400,000 a year of this one: the screw terminal of a control transformer. An M3.5 × 0.6 pan head screw, head 6.7 mm, clamps the cabinet's wire (up to 2.5 mm²) onto it. The coil's own wire, 0.375 or 1.12 mm across and carrying up to 3.13 A, is joined to it below the deck, at the block's outer face.

Datum: the screw's axis at the plastic seat, y pointing inward. The seat is 6.6 mm wide and 0.5 mm deep, with 2.5 mm of deck below it. The deck has a 4.7 mm round hole on the axis and a closed slot, 6.6 mm wide, from y 3.5 to 5.5. Toward the outer face, at y −5.8, a notch 5.4 mm wide starts at y −3.5.

Tightening is 1 N·m. Wires are tugged with 50 N, outward or upward. The coil's wire must not hang on its joint alone.

At this quantity everything should come out of one progressive die. I use 1 mm C260 brass, tinned for soldering.

1 N·m clamps with about 1,430 N, and a 1 mm plate holds under two turns of thread. The die therefore draws a collar 1.1 mm down into the round hole and taps it. That makes 2.1 mm of thread, 3.5 turns, at 62 MPa on the thread's cylinder.

At the back a leg as wide as the plate, 6.4 mm, goes through the slot and is clinched under the deck, with a 1.4 mm foot. It holds against an upward tug. Leg and collar in their closed holes take the outward pull, and the leg and the seat's sides take the torque.

In front a tail bends down through the notch. Its neck, 2.3 mm wide and 2.6 mm long, lies between a 3.9 mm shoulder and a 2.8 mm tip, so a soldered wrap can't slide off. Bends have a 0.8 mm inner radius.

CAD program (build123d, mm):

```python
"""Terminal."""

from build123d import *

DECK_T = 3
SEAT_DEPTH = 0.5
STRIP_T, BEND_R, BEND_Y = 1, 0.8, 3.5
PLATE_W, PLATE_FRONT = 6.4, 3
ROOT_W, TAIL_W, NECK_W, TIP_W = 3, 3.9, 2.3, 2.8
TAIL_STEPS = [(ROOT_W, 0), (TAIL_W, 0.4), (TAIL_W, 1.8), (NECK_W, 2.2), (NECK_W, 4.8), (TIP_W, 5.2), (TIP_W, 6.2)]  # width, depth under the bend
TAIL_Y = BEND_Y + BEND_R + STRIP_T / 2
THREAD_D = 3.5
COLLAR_H = 1.1
LEG_L, FOOT_L = DECK_T - SEAT_DEPTH - 2 * BEND_R, 1.4


def mirrored(half):
    """A whole outline from its right half."""
    return half + [(-x, y) for x, y in reversed(half)]


def open_terminal(leg):
    """A plate with a drawn and tapped collar, its solder tail in front and a straight leg behind."""
    with BuildPart() as terminal:
        with BuildSketch():
            Polygon(*mirrored([(ROOT_W / 2, -BEND_Y), (ROOT_W / 2, -PLATE_FRONT), (PLATE_W / 2, -PLATE_FRONT), (PLATE_W / 2, BEND_Y)]), align=None)
        extrude(amount=STRIP_T)
        revolve(terminal.faces().sort_by(Axis.Y)[-1], Axis((0, BEND_Y, -BEND_R), (-1, 0, 0)), 90)
        extrude(terminal.faces().sort_by(Axis.Z)[0], amount=leg)
        revolve(terminal.faces().sort_by(Axis.Y)[0], Axis((0, -BEND_Y, -BEND_R), (1, 0, 0)), 90)
        with BuildSketch(Plane.XZ.offset(BEND_Y + BEND_R)):
            Polygon(*mirrored([(w / 2, -BEND_R - depth) for w, depth in reversed(TAIL_STEPS)]), align=None)
        extrude(amount=STRIP_T)
        with BuildSketch():
            Circle((THREAD_D + STRIP_T) / 2)
        extrude(amount=-COLLAR_H)
        Hole(THREAD_D / 2)
    return terminal.part


body = open_terminal(LEG_L)
with BuildPart() as terminal:
    add(body)
    with BuildSketch(Plane.XY.offset(-BEND_R - LEG_L)), Locations((0, TAIL_Y)):
        Rectangle(PLATE_W, STRIP_T)
    revolve(axis=Axis((0, BEND_Y, -BEND_R - LEG_L), (-1, 0, 0)), revolution_arc=90)
    with BuildSketch(Plane.XY.offset(SEAT_DEPTH - DECK_T)), Locations((0, BEND_Y - FOOT_L / 2)):
        Rectangle(PLATE_W, FOOT_L)
    extrude(amount=-STRIP_T)

result = terminal.part
```
